- A pair hangs a small diaphragm pump under a cross tube on a spraying drone. 400 a year.
- Datum: the tube's axis, level.
- Tube: 25 mm outside, 0.8 mm wall, coated aluminium. At each saddle an M4 bolt crosses it level, in a 6.5 mm sleeve 36 mm long that takes the clamping force.
- Pump: flat foot 23 mm below the tube's axis, 40 mm wide across the tube. M4 threads, 7 mm deep, directly under the axis, 54 mm apart along it.
- The pump is screwed to the saddles first; both are then lifted onto the tube from below.
- Load: the pump's weight, about 5 N, doubled in a hard climb. It shakes at 50 Hz.
- Pesticide drips.

With less than 10 N on each saddle, strength does not decide the material. I mill PA6: it is light and will not rub through the tube's coating as the pump shakes. At 400 a year a mould would not pay.

The saddle is a block 36 mm across the tube and 18 mm along it, with a 25.1 mm slot open at the top, so it lifts on from below. Its cheeks are 5.45 mm thick and rounded around the cross bolt. The 6.7 mm hole clears the sleeve, and because the saddle is as wide as the sleeve is long, the bolt does not squeeze the nylon.

The pump's screw goes in from above, before the tube is there. Its head sits in an 8 mm bore, 5 mm above the foot. An M4 x 10 screw then enters the pump by 5 mm, and its head stays clear of the tube.

The part in build123d (millimetres):

```python
"""Pump saddle."""

from collections import namedtuple
from build123d import *

LEG_D = 25
BEAM_SLEEVE_D = 6.5
PUMP_DROP = 50
PUMP_FOOT = 27
PUMP_SADDLE_W, PUMP_SADDLE_L = 18, 36
Y = Vector(0, 1, 0)
Z = Vector(0, 0, 1)
UP = (Align.CENTER, Align.CENTER, Align.MIN)
CLEAR = {3: 3.2, 4: 4.2, 5: 5.2}


def facing(at, z, x=None):
    return Location(Plane(origin=at, z_dir=z, x_dir=x))


Hole = namedtuple("Hole", "at along d depth tap tap_depth ream", defaults=(0, 0, 0))


def rod(d, length, at=(0, 0, 0), along=Z, mode=Mode.ADD):
    with Locations(facing(at, along)):
        Cylinder(d / 2, length, align=UP, mode=mode)


def bore(d, length, at=(0, 0, 0), along=Z):
    rod(d, length, at, along, Mode.SUBTRACT)


def drill(holes):
    for hole in holes:
        bore(hole.ream or hole.d, hole.depth, hole.at, hole.along)
        if hole.tap:
            bore(hole.tap, hole.tap_depth, hole.at, hole.along)


PUMP_SADDLE_HOLES = [Hole((0, PUMP_SADDLE_L / 2, 0), -Y, BEAM_SLEEVE_D + 0.2, PUMP_SADDLE_L + 1)]
PUMP_SADDLE_FOOT = PUMP_FOOT - PUMP_DROP
PUMP_SADDLE_SEAT = PUMP_SADDLE_FOOT + 5

with BuildPart() as saddle:
    with BuildSketch(Plane.XZ):
        Circle(PUMP_SADDLE_W / 2)
        Rectangle(PUMP_SADDLE_W, -PUMP_SADDLE_FOOT, align=(Align.CENTER, Align.MAX))
    extrude(amount=PUMP_SADDLE_L / 2, both=True)
    with BuildSketch(Plane.YZ):
        with Locations((0, 10)):
            SlotCenterToCenter(20, LEG_D + 0.1, rotation=90)
    extrude(amount=PUMP_SADDLE_W, both=True, mode=Mode.SUBTRACT)
    bore(CLEAR[4], 20, (0, 0, PUMP_SADDLE_FOOT))
    bore(8, 20, (0, 0, PUMP_SADDLE_SEAT))
    drill(PUMP_SADDLE_HOLES)

result = saddle.part
```
